Two M4 screws, 10 mm apart along a slot, need something to pull on. The slot runs through the 31 mm wide head of an aluminium bracket and is open at both ends. Tightening the screws draws the bracket up against a bar.

From the bracket's top face down: the slot's mouth is 5.4 mm wide and 1.4 mm deep. Below it the slot widens to 9.2 mm, and the undersides of its lips slope at 30°. Its flat sides end 5.6 mm down. The screw tips come 6.3 mm down and have room there.

Each screw pulls with 1.5 kN. Before they are tight, the bracket must slide at least 6 mm each way with the whole piece still inside the slot. It goes in from the end by hand and must not turn with the screws. Yearly need: 4,000.

The piece is a threaded bar that wedges under two sloping lips. It is 4 mm thick, nearly all that the slot allows, and threaded right through. Each M4 then carries 1,500 N on about π × 4 × 4 / 2 = 25 mm² of thread, or 60 MPa. Steel takes that through repeated tightening, and the free-cutting grade taps cleanly.

At 18 mm long it has 4 mm beyond each hole's centre, and slides (31 - 18) / 2 = 6.5 mm each way. At 8.5 mm wide it passes the 9.2 mm slot freely but can't turn in it.

The top edges are bevelled by 1.55 mm across and 0.9 mm down, the same 30° as the lips, so the pull spreads over a face instead of a corner. The same bevel on the ends leads the nut into the slot. Apart from these bevels it is plain rectangular bar. Bright flat isn't stocked 8.5 mm wide, so it is sawn from 10 × 4 mm flat, milled to width, then bevelled, drilled and tapped.

The part in CadQuery (millimetres):

```python
"""T-nut. z = 0 is its top face, 1.4 mm below the bracket's top face; the slot runs along y."""

import math
import cadquery as cq

SLOT_PITCH = 10
T_MOUTH = 5.4
T_SLOPE = 30
NUT_L, NUT_W, NUT_T = 18, 8.5, 4
NUT_BEVEL = (NUT_W - T_MOUTH) / 2
NUT_SHOULDER = NUT_BEVEL * math.tan(math.radians(T_SLOPE))

nut = (
    cq.Workplane("XY", origin=(0, 0, -NUT_T))
    .rect(NUT_W, NUT_L)
    .extrude(NUT_T - NUT_SHOULDER)
    .faces(">Z")
    .workplane()
    .rect(NUT_W, NUT_L)
    .extrude(NUT_SHOULDER, taper=90 - T_SLOPE)  # shoulders along it, lead-ins at its ends
    .faces(">Z")
    .workplane()
    .pushPoints([(0, -SLOT_PITCH / 2), (0, SLOT_PITCH / 2)])
    .hole(4)  # M4
)

result = nut
```
